We need the top skin of the vehicle's sandwich deck. Datum: deck centre, on the skin's underside; x across, y lengthwise.

- Below it: eight cross tubes, 80 wide, at y = −1200, −820, −560, −200, 30, 560, 900 and 1250, and edge bars that end at x = ±850 and y = ±1410. The bottom skin's middle lies 47.5 lower.
- On top: two steel bars, 80 wide, along x = ±810. They carry the lift towers.
- Two buffers, 80 across with M10 studs, at (±700, −200). Each takes 12 kN.
- A scanner at (−600, 1345), held by M5 screws 38 before and behind it, with a thin lead from below.

The lowered lift comes down to 12 above the datum. The deck is bent across its width by 14 kN·m. It works indoors, and 20 are needed a year.

The skin closes a welded box, so it has to be weldable plate. I take S355, 1700 × 2820 mm, laser-cut in one piece so that no seam crosses the load path.

Thickness is 8 mm. The skins' middles are then 51.5 mm apart, and the bending puts 14 kN·m / 51.5 mm = 272 kN into this one. Over 2820 × 8 mm that is 12 N/mm², so strength doesn't decide. The limits are the lift, which leaves 4 mm above an 8 mm plate, and the threads: 8 mm gives an M10 stud five turns.

The buffers stand over the tube at y = −200, so their 12 kN goes straight down into it and doesn't dish the plate. The stud holes and the scanner's two M5 holes are tapped through. A 12 mm hole at the scanner's centre passes its lead. Everything else stays plain, except for the holes of the plug welds to the tubes, which aren't drawn.

CAD program (FreeCAD, mm):

```python
"""Deck plate. Here z is measured from the ground, so the brief's datum, the skin's underside, lies at z = 160."""

import FreeCAD as App
import Part
from FreeCAD import Vector


def grid(us, vs):
    return [(u, v) for u in us for v in vs]


def both(size):
    return (-size, size)


HALF_L = 1410
DECK_X = 850
DECK_Z = (160, 168)
DECK_TUBES_Y = (-1200, -820, -560, -200, 30, 560, 900, 1250)
AREA_SCANNER, LEAD_WAY_D = (56, 56, 30), 12
DECK_SCANNER = (-600, 1345)
BUFFERS = grid(both(700), DECK_TUBES_Y[3:4])
EAR = 20


def shifted(points, centres):
    return [(a + u, b + v) for a, b in centres for u, v in points]


def slab(x, y, z):
    return Part.makeBox(x[1] - x[0], y[1] - y[0], z[1] - z[0], Vector(x[0], y[0], z[0]))


def holes(d, span, points):
    return [Part.makeCylinder(d / 2, span[1] - span[0], Vector(x, y, span[0])) for x, y in points]


def ear_screws(size):
    return grid((0,), both(size[1] / 2 + EAR / 2))


def ears(*gear):
    return [p for size, places in gear for p in shifted(ear_screws(size), places)]


part = slab(both(DECK_X), both(HALF_L), DECK_Z)
part = part.cut(
    holes(10, DECK_Z, BUFFERS)
    + holes(5, DECK_Z, ears((AREA_SCANNER, [DECK_SCANNER])))
    + holes(LEAD_WAY_D, DECK_Z, [DECK_SCANNER])
)

result = part
Part.show(result)
```
